The lid closes the belt housing under a robot arm's turntable and holds the upper of its two bearings. Datum: turntable axis, z = 0 on the housing's rim.

- Bearing 6805 (25 × 37 × 7), from z = -3.5 to 3.5, with 216 N sideways.
- Above it turns a flange 50 mm across, underside at z = 6, with a neck 28.5 mm across down to the bearing.
- Below it turns a pulley, highest at z = -3.9.
- Housing: inner wall of radius 59, narrowing to radius 9.8 round the motor's axis at x = -55.6; walls 2.5 mm, 1.7 mm round the motor's axis.
- Seven M3 screws on radius 56, every 45° from 34°, none at 169°.
- Two 4 mm dowels from the lower bearing's deck, on radius 50 at 57° and 237°, end at z = 3.
- The motor's pulley, 16 mm across, ends at z = 3.4 and shifts 1.5 mm each way along x.
- Quantity: 2 a year.

The two bearings sit in different parts, so this seat must line up with the one below. The lid is printed in PETG, top face down. Then the seat is bored, one dowel hole reamed and the other milled as a slot in one set-up, which ties the seat to the dowels and not to the printed rim.

The plate is 5 mm thick and follows the housing's pear shape. A 45 mm boss runs down to z = -3.5, giving the bearing its full 7 mm and a wall of 4 mm, yet it stays 0.4 mm off the pulley. The side load presses with only 216 / (37 × 7) = 0.8 MPa. A 1.5 mm lip with a 33 mm hole holds the outer ring and clears the turning neck.

The dowel hole at 57° is round, 4.02 mm across, and places the lid. The one at 237° is a slot 4.02 mm wide that points at the other dowel, with 0.3 mm of room each way, and only keeps the lid from turning. Two round holes 100 mm apart could jam on the dowels: 5 °C between lid and deck makes 100 × 0.00006 × 5 = 0.03 mm, against 0.02 mm of play. A slot in the underside makes room for the motor's pulley and leaves 1.2 mm of roof. Three tongues, 2 mm deep, keep the housing's rim from shifting sideways or toward the motor; away from the motor only the screws hold it, within 0.4 mm.

CAD program (CadQuery, mm):

```python
"""Base lid. The housing's rim, z = 0 in the brief, is at z = 92 (RING_TOP) here."""

import math
import cadquery as cq

PRESS = 0.08  # interference of a bearing in a bored plastic seat; a lip or shoulder takes its thrust
SLIP = 0.3  # play of a printed seat
DOWEL_PLAY = 0.02
DOWEL_ROOM = 0.8
DOWEL_TRAVEL = 0.3  # one dowel stands in a slot that points at the other, with this much room each way
CLEAR = {1.6: 1.8, 2: 2.4, 2.5: 2.9, 3: 3.4, 4: 4.5, 5: 5.5}
BEARINGS = {"6805": (25, 37, 7), "6804": (20, 32, 7), "6802": (15, 24, 5), "685": (5, 11, 5)}
TENSION = 1.5  # a belt motor slides this far each way
NEAR_Z = 8.5
SMALL_PULLEYS = {"GT2": (16, 7.5, 11, 1.5), "3GT": (14, 7, 12, 0)}  # hub's diameter and length, width of the teeth, flange
DRUM_R = 62
DRUM_WALL = 3
RING_TOP = 92
LID_TOP = 97
LID_SCREW_R = 56
LID_SCREW_FIRST = 34
NOSE_R = 11.5
BASE_CENTRES = 55.6
COLLAR_SEAM_R = 28.5
BASE_DOWEL_R, BASE_DOWEL_WAY, BASE_DOWEL_Z = 50, 57, (71, 95)


def polar(r, angle, about=(0, 0)):
    return about[0] + r * math.cos(math.radians(angle)), about[1] + r * math.sin(math.radians(angle))


def ring_of(pcd, first=45, count=4):
    return [polar(pcd / 2, first + k * 360 / count) for k in range(count)]


def level(z):
    return cq.Workplane("XY", origin=(0, 0, z))


def block(xs, ys, zs, way=0):
    """A box between the given limits, turned about the lid's axis."""
    return (
        cq.Workplane("XY")
        .box(xs[1] - xs[0], ys[1] - ys[0], zs[1] - zs[0], centered=False)
        .translate((xs[0], ys[0], zs[0]))
        .rotate((0, 0, 0), (0, 0, 1), way)
    )


def turned(profile):
    return cq.Workplane("XZ").polyline(profile).close().revolve(360, (0, 0, 0), (0, 1, 0))


def pear(plane, r0, r1, length, way=0):
    """Two circles, length apart, and their tangents."""
    angle, far = math.degrees(math.acos((r0 - r1) / length)), polar(length, way)
    a, b, c, d = polar(r0, way + angle), polar(r0, way - angle), polar(r1, way - angle, far), polar(r1, way + angle, far)
    return (
        plane.moveTo(*a)
        .threePointArc(polar(r0, way + 180), b)
        .lineTo(*c)
        .threePointArc(polar(r1, way, far), d)
        .close()
    )


BASE_MOTOR = (-BASE_CENTRES, 0)
BASE_DOWELS = ring_of(2 * BASE_DOWEL_R, BASE_DOWEL_WAY, 2)
LID_RING = ring_of(2 * LID_SCREW_R, LID_SCREW_FIRST, 8)
LID_SCREWS, SIGHT_HOLE = LID_RING[:3] + LID_RING[4:], polar(51, LID_SCREW_FIRST + 135)
LID_BOTTOM = LID_TOP - NEAR_Z

lid = pear(level(RING_TOP), DRUM_R, NOSE_R, BASE_CENTRES, 180).extrude(LID_TOP - RING_TOP)
lid = lid.faces(">Z").edges().chamfer(0.5)
lid = lid.union(level(LID_BOTTOM).circle(45 / 2).extrude(RING_TOP - LID_BOTTOM))
lid = lid.union(level(LID_BOTTOM).pushPoints(BASE_DOWELS).circle(9 / 2).extrude(RING_TOP - LID_BOTTOM))
for a in (12, 102, 282):  # tongues that stand inside the housing's rim
    lid = lid.union(block((52, DRUM_R - DRUM_WALL - SLIP), (-3, 3), (RING_TOP - 2, RING_TOP), a))

# the round hole places the lid, the slot only clocks it
dowel_d = 4 + DOWEL_PLAY
dowel_depth = BASE_DOWEL_Z[1] + DOWEL_ROOM - LID_BOTTOM
lid = lid.cut(level(LID_BOTTOM).pushPoints(BASE_DOWELS[:1]).circle(dowel_d / 2).extrude(dowel_depth))
lid = lid.cut(
    level(LID_BOTTOM)
    .pushPoints(BASE_DOWELS[1:])
    .slot2D(2 * DOWEL_TRAVEL + dowel_d, dowel_d, BASE_DOWEL_WAY)
    .extrude(dowel_depth)
)
lid = lid.faces("<Z").edges().filter(lambda e: e.Length() < 15).chamfer(0.5)  # lead-in of the hole and the slot

# seat of the ball bearing, with a lip that bears on the outer ring only
_, outside, width = BEARINGS["6805"]
seat_r, lip_r = (outside - PRESS) / 2, (outside - 4) / 2
lid = lid.cut(
    turned(
        [
            (0, LID_BOTTOM),
            (seat_r + 0.5, LID_BOTTOM),
            (seat_r, LID_BOTTOM + 0.5),
            (seat_r, LID_BOTTOM + width),
            (lip_r, LID_BOTTOM + width),
            (lip_r, LID_TOP),
            (0, LID_TOP),
        ]
    )
)

motor_d = SMALL_PULLEYS["GT2"][0] + 1
lid = lid.cut(
    level(RING_TOP).pushPoints([BASE_MOTOR]).slot2D(2 * TENSION + motor_d, motor_d).extrude(LID_TOP - 1.2 - RING_TOP)
)
lid = lid.copyWorkplane(level(LID_TOP)).pushPoints([*LID_SCREWS, SIGHT_HOLE]).cboreHole(CLEAR[3], 6.2, 3)

# zero mark
lid = lid.cut(block((37, DRUM_R), (-0.5, 0.5), (LID_TOP - 1, LID_TOP), 282))
lid = lid.cut(block((DRUM_R - 0.8, DRUM_R), (-0.5, 0.5), (RING_TOP, LID_TOP), 282))

# shallow groove round the turning flange
lid = lid.cut(
    turned([(COLLAR_SEAM_R - 0.5, LID_TOP), (COLLAR_SEAM_R, LID_TOP - 0.5), (COLLAR_SEAM_R + 0.5, LID_TOP)])
)

result = lid
```
